A cable conduit hangs in a loop beside the lift belt of our wall printer, and it must not touch the belt. Please design the guard between them.

It fixes to the right-hand face of the rear post, a 40 mm profile whose central slot takes M6 slot nuts at any height. Take that face as x = 0 (right positive), the slot's centreline as y = 0 (rear positive) and the base plate as z = 0.

- The belt's two runs lie within x −45 to −4.5 and y −107.5 to −92.5.
- The conduit's rear side hangs at y −141.
- Clamps on the moving carriage reach forward to y −120, and its plate passes at x −50.
- Rear rollers pass behind y = 18.
- A fixed buffer block stands on the base plate, from x −67 to −47 and y −148 to −52, 40 mm high. On it stand two rubber buffers, 25 mm across and 20 mm high, centred at x −57, y −121 and −79.

Cover the belt's front from z = 10 to at least 1,200. The conduit leans on the guard with 10 N at most. 200 a year.

There are 21 mm between conduit and clamps, so a flat sheet fits: I put it at y −134 to −132. That leaves 7 mm to the conduit and 12 mm to the clamps. It reaches from x −46 to +2, across both belt runs, and stops 4 mm short of the carriage plate. At the foot it passes the buffer block by 1 mm and the front buffer by 3 mm. If the conduit leans on it low down, the edge can touch the block, which does no harm, as both stand still.

It is 2 mm 5052-H32, laser-cut, bent once and anodised. The bend gives a 20 mm flange down the whole 1,200 mm height, which stiffens the sheet. Three arms, 40 mm wide, grow from the flange in the same plane and lie flat on the post, each with one 6.6 mm hole. They end at y = 12, clear of the rollers.

If one arm takes the whole 10 N at the free edge, it bends about 1.6 mm toward the belt, of the 4.5 mm there.

The corners are rounded to 6 mm, so that the conduit doesn't catch.

The model, in build123d:

```python
"""Belt guard, drawn in the whole printer's coordinates: the brief's origin lies at x -50, y 522, z 136."""

from functools import cache
from build123d import *

UP = (0, 0, 1)
RIGHT = (1, 0, 0)
BACK = (0, 1, 0)
CUT = Mode.SUBTRACT
CLEAR = {3: 3.4, 4: 4.5, 5: 5.5, 6: 6.6, 8: 9}
POST = 40
POST_X = -70
MAST_Y = 422
POST_GAP = 200
POST_YS = (MAST_Y - POST_GAP / 2, MAST_Y + POST_GAP / 2)
POST_RIGHT = POST_X + POST / 2
SHIELD_T, SHIELD_Y, SHIELD_LEFT, SHIELD_ZS, SHIELD_FLANGE = 2, 388, -96, (145, 1345), 20  # it keeps the conduit off the lift belt
SHIELD_ARM_ZS, SHIELD_ARM_W, SHIELD_ARM_END = (300, 745, 1190), 40, 12


def sunk(places, depth):
    return [place * Pos(0, 0, -depth) for place in places]


def box(xs, ys, zs, mode=Mode.ADD):
    with Locations((min(xs), min(ys), min(zs))):
        Box(*(max(span) - min(span) for span in (xs, ys, zs)), align=Align.MIN, mode=mode)


def rod(d, z0, z1, places=(Pos(),), mode=Mode.ADD):
    with Locations(*sunk(places, -(z0 + z1) / 2)):
        Cylinder(d / 2, abs(z1 - z0), mode=mode)


def drill(places, d, depth):
    rod(d, -depth, 0, places, CUT)


def fold(start, end, out, rise, reach, t):
    """A square bend of inner radius t, and its leg. start to end is the outer corner, out points off the web, rise along the leg."""
    run = Vector(end) - Vector(start)
    with BuildSketch(Plane(start, x_dir=out, z_dir=Vector(out).cross(Vector(rise)))) as leg:
        with BuildLine():
            Polyline((-t, 2 * t), (-t, reach), (0, reach), (0, 2 * t))
            CenterArc((-2 * t, 2 * t), 2 * t, 270, 90)
            Line((-2 * t, 0), (-2 * t, t))
            CenterArc((-2 * t, 2 * t), t, 270, 90)
        make_face()
    extrude(leg.sketch, run.length, dir=run)


SHIELD_SEATS = [Plane((POST_RIGHT + SHIELD_T, POST_YS[1], z), x_dir=UP, z_dir=RIGHT).location for z in SHIELD_ARM_ZS]


@cache
def make_belt_guard():
    t, right = SHIELD_T, POST_RIGHT + SHIELD_T
    with BuildPart() as guard:
        box((SHIELD_LEFT, right - 2 * t), (SHIELD_Y, SHIELD_Y + t), SHIELD_ZS)
        fold(*[(right, SHIELD_Y, z) for z in SHIELD_ZS], RIGHT, BACK, SHIELD_FLANGE, t)
        for z in SHIELD_ARM_ZS:
            box((POST_RIGHT, right), (SHIELD_Y + SHIELD_FLANGE, POST_YS[1] + SHIELD_ARM_END), (z - SHIELD_ARM_W / 2, z + SHIELD_ARM_W / 2))
        fillet(guard.edges().filter_by(Axis.X).group_by(Axis.Y)[-1] + guard.edges().filter_by(Axis.Y).group_by(Axis.X)[0], 3 * t)
        drill(SHIELD_SEATS, CLEAR[6], t)
    return guard.part


result = make_belt_guard()
```
